Radial component tape, 18 mm wide and up to 1.5 thick, has to slide flat over this piece on its way to a sprocket, pulled with up to 12 N.

It lies between two steel side walls with 50 mm between them. Zero is the walls' front edge, at the height where the tape runs. The walls carry on for 426 mm behind it, and in front they go 60 mm down to a ledge. The tape comes in over a cup whose rim is 17 mm lower and 6 mm ahead, so it drags over the front corner. Nothing there may catch the leads. A tube for spent tape passes underneath; at the rear end its top is only 6 mm below the running surface. Sixty a year, used indoors.

The tape needs a smooth floor and a rounded front corner, and one folded strip gives both. It is DC01 sheet, 50 mm wide to fill the gap between the walls, laser-cut and bent once.

Two millimetres is enough for a light tape on a floor welded along both sides, and it leaves 4 mm above the tube at the rear end. The floor runs the full 426 mm without a joint, so no lead can catch on one.

At the front the strip turns down 60 mm to the ledge and closes the space between the walls. The bend has a 14 mm inside radius, 16 on the tape's side. A normal tight fold would kink the tape as it is dragged over the corner.

The part in build123d (millimetres):

```python
"""Tape track, drawn where it sits in the machine: the brief's zero lies at y = -1066, z = 855, and the middle between the walls at x = 16.
y runs to the rear and z up."""

import math
from build123d import *

FORE = Vector(0, -1, 0)


def pm(half, middle=0):
    return middle - half, middle + half


def row(middle, pitch, count):
    return [middle + (k - (count - 1) / 2) * pitch for k in range(count)]


SHEET = 2
BAY_X = -24
SLOT_X = row(BAY_X, 20, 34)
FEEDER_X = [x + 10 for x in SLOT_X[:-1]]
TAPE_MIDDLE = FEEDER_X[18]
TAPE_T = 3
TAPE_Z = 855
TAPE_FRONT = -1066
TRACK_END = -640
TAPE_IN = pm(28 - TAPE_T, TAPE_MIDDLE)
CUP_HIGH = (795, 838)


def flange(a, b, way, inset=(0, 0), taper=(0, 0)):
    """The corners of a flange on the edge a to b: it starts inset from the edge's ends and narrows by taper."""
    a, b = Vector(a), Vector(b)
    e = (b - a).normalized()
    a, b = a + e * inset[0], b - e * inset[1]
    return [a, b, b + way - e * taper[1], a + way + e * taper[0]]


def fold(t, out, *faces, radius=None):
    """Folded sheet. The faces are the corners of its skin, as if the folds were sharp; the metal lies behind the first one, seen from out.
    Each further face begins with the two ends of its fold, which lie on an edge of an earlier face. Folds get their radius and reliefs."""
    r, faces = radius or t, [[Vector(p) for p in f] for f in faces]
    normals, notches, solids = [Vector(out).normalized()], [[] for _ in faces], []
    for k, face in enumerate(faces[1:], 1):
        p, q = face[:2]
        e = (q - p).normalized()
        j, a, b = next((j, a, b) for j, f in enumerate(faces[:k]) for a, b in zip(f, f[1:] + f[:1])
                       if all((c - a).cross((b - a).normalized()).length < 1e-4 and (c - a).dot(c - b) < 1e-4 for c in (p, q)))
        n, parent = normals[j], faces[j]
        winding = sum((c.cross(d) for c, d in zip(parent, parent[1:] + parent[:1])), Vector()).dot(n)
        u = (b - a).normalized().cross(n) * math.copysign(1, winding)
        v = (face[2] - q - e * (face[2] - q).dot(e)).normalized()
        angle = math.atan2(v.dot(n), v.dot(u))
        normals.append(n * math.cos(angle) - u * math.sin(angle))
        skin, way = (r + t, 1) if angle < 0 else (r, -1)
        setback = skin * math.tan(abs(angle) / 2)
        centre, root = p - u * setback - n * (way * skin), flange(p - u * setback, q - u * setback, -n * t)
        solids.append(Solid.revolve(Face(Wire.make_polygon(root)), math.degrees(abs(angle)), Axis(centre, n.cross(normals[k]))))
        notches[j].append(flange(p + u, q + u, -u * (setback + 1)))
        for end, on in ((p, -e), (q, e)):
            i = parent.index(max((a, b), key=on.dot))
            gap, onward = (parent[i] - end).length, next(c - parent[i] for c in (parent[i - 1], parent[(i + 1) % len(parent)]) if c not in (a, b))
            deep = setback + t / 2
            if gap > 4 * t:  # a relief beside the flange
                wide = t
            elif onward.dot(u) < 0:  # at an outer corner the parent ends where the fold begins
                wide, deep = gap + 2 * setback, setback
            else:  # at an inner corner two reliefs meet in a mitre
                wide = gap + deep * math.tan(math.radians(onward.get_angle(on)) / 2)
            notches[j].append(flange(end + u, end + u + on * wide, -u * (deep + 1)))
        face[:2] = p + v * setback, q + v * setback
    for face, normal, cuts in zip(faces, normals, notches):
        plate = Face(Wire.make_polygon(face))
        if cuts:
            plate = max(plate.cut(*[Face(Wire.make_polygon(c)) for c in cuts]).faces(), key=lambda f: f.area)
        solids.append(Solid.extrude(plate, -normal * t))
    add(solids[0].fuse(*solids[1:], tol=1e-5))


def strip(t, axis, span, corners, out, radius=None):
    """A strip folded through the corners of its skin, as wide as the span along the axis.
    The corners are (y, z) for axis "x", (x, z) for "y" and (x, y) for "z"."""
    point = {"x": lambda w, c: (w, *c), "y": lambda w, c: (c[0], w, c[1]), "z": lambda w, c: (*c, w)}[axis]
    fold(t, out, *[[point(span[0], a), point(span[1], a), point(span[1], b), point(span[0], b)] for a, b in zip(corners, corners[1:])], radius=radius)


with BuildPart() as track:
    strip(SHEET, "x", TAPE_IN, [(TAPE_FRONT, CUP_HIGH[0]), (TAPE_FRONT, TAPE_Z), (TRACK_END, TAPE_Z)], FORE, radius=14)

result = track.part
```
